- This part joins a small alignment laser to the free end of a truss. If it shifts, the instrument reads a false sample tilt.
- Datum: the truss's axis at its end face; x right, y up, z forward.
- The truss is 18 × 50 mm in section, its long side leaning 30° to the left. Its left flank has two M4 threads 24 mm apart, centred on the axis and 6 mm behind the end face.
- The laser holder has a 28 mm wide pad that meets the plane z = 0 from behind. Its two M3 screws enter forward at (45, -66) and (59, -66), with 4.5 mm of thread.
- Below y = -89 the holder and laser pass forward through that plane.
- Load: about 0.15 kg, still.
- Indoors; 30 a year.

Pointing matters more than strength here, so arm and fixing lug are one piece, milled from 6061 aluminium. A separate angle would add a joint that could slip.

An 8 mm plate lies on the truss's end face and runs down to the right to the laser holder. A lug 9 mm thick and 40 mm long reaches 12 mm back along the truss's left flank. Two M4 screws through its middle clamp it there, so end face and flank together fix the arm's direction. The plate's long edge follows the same 30° lean, flush with the lug.

The M3 holes are blind: thread and drill point end 6.5 mm deep, leaving the visible front unbroken. The lower edge stops at y = -81, above the place where the holder turns forward.

The back is cut down round the lug, and the lug's holes are drilled with the part on an angle plate.

CAD program (CadQuery, mm):

```python
"""Laser arm."""

import math
import cadquery as cq

SIDES = (-1, 1)
PITCH = {1.6: 0.35, 2: 0.4, 2.5: 0.45, 3: 0.5, 4: 0.7, 5: 0.8, 6: 1, 8: 1.25}
CLEARANCE = {1.6: 1.8, 2: 2.4, 2.5: 2.9, 3: 3.4, 4: 4.5, 5: 5.5, 6: 6.6, 8: 9}
COUNTERBORE = {2: 4.4, 2.5: 5, 3: 6.5, 4: 8, 5: 10, 6: 11, 8: 15}

SPOT_Z = 214
ALIGN_X, ALIGN_Y, ALIGN_LEAN = -52, 172, 30
TRUSS_T = 18
LASER_ARM_T, LUG_T, LUG_L, LUG_H = 8, 9, 12, 40
LUG_SIDE = [(-(TRUSS_T / 2 + LUG_T) / math.cos(math.radians(ALIGN_LEAN)) - y * math.tan(math.radians(ALIGN_LEAN)), y, r) for y, r in ((12, 3), (-81, 6))]  # flush with the lug
LASER_ARM_PLAN = [(-6, 29, 2), (-23, 21, 3), *LUG_SIDE, (66, -81, 2), (66, -50, 3), (41, -50, 6.5)]
LUG_SCREW_D = 4
LASER_HOLDER_TOP = 333
LASER_HOLDER_SCREW_D, LASER_HOLDER_SCREW_L, LASER_HOLDER_GRIP = 3, 16, 11.5
LASER_HOLDER_SCREWS = [(side * 7 - ALIGN_X, LASER_HOLDER_TOP - 13 - SPOT_Z - ALIGN_Y) for side in SIDES]


def thread_depth(d, length):
    """From the head's seat to the end of a blind thread, a pitch and a half past the screw's tip."""
    return length + math.ceil(3 * PITCH[d]) / 2


arm = (
    cq.Workplane("XY")
    .polyline([(x, y) for x, y, radius in LASER_ARM_PLAN])
    .close()
    .extrude(LASER_ARM_T)
)
for x, y, radius in LASER_ARM_PLAN:
    arm = (
        arm.edges("|Z")
        .edges(cq.selectors.NearestToPointSelector((x, y, LASER_ARM_T / 2)))
        .fillet(radius)
    )

lug = (
    cq.Workplane("XY")
    .box(LUG_T, LUG_H, LUG_L + LASER_ARM_T)
    .translate((-(TRUSS_T + LUG_T) / 2, 0, (LASER_ARM_T - LUG_L) / 2))
    .faces("<X")
    .workplane(origin=(0, 0, -LUG_L / 2))
    .pushPoints([(-12, 0), (12, 0)])
    .cboreHole(CLEARANCE[LUG_SCREW_D], COUNTERBORE[LUG_SCREW_D], 2)
    .rotate((0, 0, 0), (0, 0, 1), ALIGN_LEAN)
)
arm = arm.union(lug)

# Tapped holes for the laser holder: blind, with the drill's run-out
pitch = PITCH[LASER_HOLDER_SCREW_D]
thread_end = thread_depth(LASER_HOLDER_SCREW_D, LASER_HOLDER_SCREW_L) - LASER_HOLDER_GRIP
threads = (
    cq.Workplane("XY")
    .pushPoints(LASER_HOLDER_SCREWS)
    .circle(LASER_HOLDER_SCREW_D / 2)
    .extrude(thread_end)
)
run_outs = (
    cq.Workplane("XY")
    .pushPoints(LASER_HOLDER_SCREWS)
    .circle((LASER_HOLDER_SCREW_D - pitch) / 2)
    .extrude(thread_end + 2 * pitch)
)

result = arm.cut(threads).cut(run_outs)
```
